Between the output capacitors of a 12 V, 62.5 A supply, a small series inductance has to hold back ripple at about 200 kHz while wasting less than half a watt. It is wave soldered into two 3.3 mm holes, 7 mm apart, in a 1.6 mm board, with 30 mm of height free above and air moving past. The need is 60,000 a year.

At this current a wound choke would be mostly copper. One pass is enough: a 3 mm copper staple through a ferrite bead gives 120 nH, which at 200 kHz is 2π x 200,000 x 120 nH = 0.15 ohm, large beside the few milliohms of the capacitors behind it. It is bought, rated for 80 A.

The staple's resistance of 0.1 milliohm costs 62.5² x 0.0001 = 0.4 W. Its section of 7.1 mm² carries 8.8 A/mm², acceptable over so short a way with the board's copper drawing heat from both legs.

The bead is an oval block, 13.8 x 6.8 and 12 high, that surrounds both legs. These stand 7 apart, with 4 between them, and reach 1.4 below the board for soldering.

CAD program (OpenSCAD, mm):

```openscad
// Output choke. A copper staple through a ferrite bead.

$fn = 96;

BOARD_T = 1.6;
LEAD_TAIL = 1.4;
L3 = [[0, 3.5, 3], [0, -3.5, 3]];  // x, y, diameter

module leads(places, top) {
    for (p = places)
        translate([p[0], p[1], -BOARD_T - LEAD_TAIL])
            cylinder(h = BOARD_T + LEAD_TAIL + top, d = p[2]);
}

// Slot along y, length over the round ends
module slot(length, d) {
    hull()
        for (s = [-1, 1])
            translate([0, s * (length - d) / 2])
                circle(d = d);
}

module choke() {
    union() {
        linear_extrude(height = 12)
            slot(13.8, 6.8);
        leads(L3, 1);
    }
}

choke();
```
